Each side door of our blast cabinet is held shut by a turning lever. I need the fixed piece that it locks into, on the cabinet's front panel.

The panel is flat, with two 6.6 mm holes one above the other, 77 mm apart and 40 mm in from the side wall's outer face. The lever's pivot is 42 mm above the lower hole and 41 mm behind the panel's face. Its tongue is 22 mm wide and 4 thick, and reaches 57 mm from the pivot. It swings up from below and stops 22° above level. With the door fully shut, the tongue's outer face is 13.5 mm outboard of the side wall. The door gasket holds it 2 mm further out at first, so the piece must draw it in, and be adjustable for gasket wear.

A firm pull on the lever loads it outward with 240 N. People brush past. The doors mirror each other; 6,000 a year for both.

The tongue already moves upward as it locks, so a sloping edge can pull the door in without another moving part. I make the strike a flat 3 mm steel plate with a window, laser-cut and powder coated. Being flat, it can be turned over to serve the other door.

The window is 77 mm high. Its lower end lies 42 mm below the pivot, about 2 mm clear of the tongue's tip as it enters. The outer edge leans inward by 11° and narrows the window from 27 mm to 12.5. At that angle the last 2 mm of gasket squeeze takes about 10 mm of rise.

Outside the window is a bar 12 mm wide. Even with the load at mid-length, 240 N × 77 / 4 = 4.6 N·m on 70 mm³ gives 66 MPa.

Two slots of 22 × 6.6 mm let the plate slide sideways to reset the squeeze. The projecting corners are rounded to 6 mm.

The model, in CadQuery:

```python
"""Strike plate. From its lower screw. The window's outer edge is the wedge that the lever's tongue climbs."""

from math import radians, sin, tan
import cadquery as cq

WIDTH, DEPTH = 1220, 600
SIDE_X, WALL_Y = WIDTH / 2, DEPTH / 2
SHEET = 1.5  # the cabinet's walls and doors
M6_HOLE = 6.6
DOOR_SHEET = SHEET
DOOR_HINGE = dict(length=450, width=25, sheet=1.5, radius=4.5, knuckles=17)
DOOR_GAP = 2 * DOOR_HINGE["radius"] - DOOR_HINGE["sheet"] - DOOR_SHEET  # the gasket, squeezed by a quarter, and by the fixed leaf's thickness more along the hinge
LEVER_Y = -259
LEVER_Z = 1119
LEVER_SHEET = 4
LEVER_WIDTH = 22
LEVER_SHUT = 68
LEVER_PAD = (18, 70, 2)
STRIKE_SHEET, STRIKE_BOLT_X, STRIKE_Z, STRIKE_BORDER, STRIKE_BAR, STRIKE_WEDGE = 3, 570, (1077, 1154), 24, 12, 11


def sind(angle):
    return sin(radians(angle))


def tand(angle):
    return tan(radians(angle))


height, wall = STRIKE_Z[1] - STRIKE_Z[0], SIDE_X - STRIKE_BOLT_X
touch_x = wall + DOOR_GAP + DOOR_SHEET + LEVER_PAD[2] + LEVER_SHEET
touch_y = LEVER_Z - STRIKE_Z[0] + (WALL_Y + STRIKE_SHEET + LEVER_Y) / tand(LEVER_SHUT) + LEVER_WIDTH / 2 / sind(LEVER_SHUT)


def wedge(y, out):
    return touch_x + (touch_y - y) * tand(STRIKE_WEDGE) + out, y


strike = (
    cq.Workplane("XY")
    .polyline([
        (-20, -STRIKE_BORDER),
        wedge(-STRIKE_BORDER, STRIKE_BAR),
        wedge(height + STRIKE_BORDER, STRIKE_BAR),
        (-20, height + STRIKE_BORDER),
    ])
    .close()
    .extrude(STRIKE_SHEET / 2, both=True)
    .edges("|Z and (not <X)").fillet(6)
    .edges("|Z and <X").fillet(3)
)

window = (
    cq.Workplane("XY")
    .polyline([(wall, 0), wedge(0, 0), wedge(height, 0), (wall, height)])
    .close()
    .extrude(STRIKE_SHEET, both=True)
    .edges("|Z").fillet(1.5)
)

slots = (
    cq.Workplane("XY")
    .pushPoints([(5, 0), (5, height)])
    .slot2D(22, M6_HOLE)  # sets the gasket's squeeze
    .extrude(STRIKE_SHEET, both=True)
)

result = strike.cut(window).cut(slots)
```
